In a router's feed axis, two sealed ball bearings are preloaded against each other to take out axial play. This piece sits between their inner rings and sets that preload.

- Inner rings: bore 10 mm, outside 15.1 mm. The seals beyond them must not be touched.
- The outer rings are held 4.00 mm apart by a ring with a 22.5 mm bore.
- Wanted preload: 100 N. Each inner ring then shifts about 0.06 mm in its outer ring; from pair to pair the two shifts together range from 0.10 to 0.14 mm.
- A locknut clamps the inner rings and this piece solid with up to 4.4 kN.
- It goes in before the screw. The screw's 9.99 mm journal, with a 0.5 mm chamfer, must then find its way through unseen.
- Yearly need: 20.

The preload comes from length alone: two shifts of 0.06 make this piece 0.12 shorter than the ring around it, or 3.88 mm. Since bearings vary, it is turned from free-cutting steel and its last face is ground to its own pair, within 0.005. At 20 a year that is bearable.

The ends are 14.5 across, so they bear on the 15.1 inner rings only. With its edges broken, each end keeps about 62 mm², and 4.4 kN gives 71 MPa, which the steel carries easily.

A plain sleeve would drop off centre before the screw arrives. So the middle has a rim of 22 mm, which the surrounding ring's 22.5 bore centres within 0.25 a side. The journal's chamfer can pick up an error of that size. The rim starts 1 mm in from each end and so stays off the seals. The bore is 10.1, a free fit on the journal.

The model, in CadQuery:

```python
"""Inner spacer."""

import cadquery as cq

EDGE = 0.3  # broken edge
PRELOAD_SHIFT = 0.06  # of each fixed inner ring in its outer ring, under the pair's preload of 100 N
RING_WIDTH = 4
SPACER_D = 14.5  # bears on an inner ring only
SPACER_BORE = 10.1
INNER_SPACER_LENGTH = RING_WIDTH - 2 * PRELOAD_SHIFT
INNER_SPACER_RIM_D, INNER_SPACER_HUB = 22, 1  # the spacer ring centres this rim until the screw is through

rim = (
    cq.Workplane("XY")
    .workplane(offset=INNER_SPACER_HUB)
    .circle(INNER_SPACER_RIM_D / 2)
    .extrude(INNER_SPACER_LENGTH - 2 * INNER_SPACER_HUB)
)

spacer = (
    cq.Workplane("XY")
    .circle(SPACER_D / 2)
    .extrude(INNER_SPACER_LENGTH)
    .union(rim)
    .faces(">Z")
    .workplane()
    .hole(SPACER_BORE)
    .faces("<Z or >Z")
    .edges()
    .chamfer(EDGE)
    .edges(cq.selectors.RadiusNthSelector(-1))
    .chamfer(EDGE)
)

result = spacer
```
